An electromagnet shakes a spring-mounted deck by pulling on this part, which hangs from the deck's drive bar.

- Datum: the drive bar's flat underside, z 0, and the plane of the magnet's poles, x 0.
- Poles: 15 mm wide, between 3 and 45 mm below the bar. The centre pole is 14 mm high and the outer two are 7 mm each. The gap to them at rest is 0.8 mm.
- Drive bar: two M4 screws come down through it 4.8 mm in front of the poles, 11 mm apart across the feeder, and reach 7 mm below it.
- Room: a steel block lies 48 mm below the bar, and a bracket 12.5 mm to one side of centre.
- Motion: 0.25 mm each way at 55 Hz. Magnet pull is about 1.5 N at its peak, still to be tested.
- Dry, 4,000 hours a year for five years; 300 pieces a year.

This part closes the magnet's iron path, so it must be magnetic, flat towards the poles and thick enough for the flux. Mild steel does this, and bright flat bar comes with a good face. I saw it to length, mill the top square, then drill, tap and zinc plate it.

- **Length 45 mm:** reaches the lower edge of the lowest pole and stays 3 mm above the steel block.
- **Width 20 mm:** overlaps the 15 mm poles by 2.5 mm each side, so a small sideways error doesn't reduce the pole area.
- **Thickness 8 mm:** the section is 8 × 20 = 160 mm², against 7 × 15 = 105 mm² in an outer pole, so the armature is not the bottleneck. It also leaves 2 mm of steel beside each M4 thread.

It weighs 55 g, and shaking it takes 0.055 × 0.00025 × (2π × 55)² = 1.6 N. With the magnet's 1.5 N, the two screws together hold about 3.1 × 24 / 4 = 19 N.

CAD program (build123d, mm):

```python
"""Armature. z 0 is the drive bar's underside, as in the brief; x 0 is the armature's middle, 4.8 mm in front of the poles."""

from build123d import *

TAP_M4 = (4, 8.5)
PITCH = {3: 0.5, 4: 0.7, 5: 0.8, 12: 1}
CLAMP_PITCH = 11
ARMATURE_T = 8
ARMATURE_W = 20
ARMATURE_L = 45
BELOW = (Align.CENTER, Align.CENTER, Align.MAX)
SIDES = (-1, 1)


def pairs(places, pitch=CLAMP_PITCH):
    return [p * Pos(0, s * pitch / 2) for p in places for s in SIDES]


def bore(places, d, depth):
    with Locations(*places):
        Cylinder(d / 2, depth, align=BELOW, mode=Mode.SUBTRACT)


def tap(places, d, depth):
    """Blind threads, drilled three pitches deeper."""
    bore(places, d, depth)
    bore(places, d - PITCH[d], depth + 3 * PITCH[d])


with BuildPart() as armature:
    Box(ARMATURE_T, ARMATURE_W, ARMATURE_L, align=BELOW)
    tap(pairs([Pos()]), *TAP_M4)

result = armature.part
```
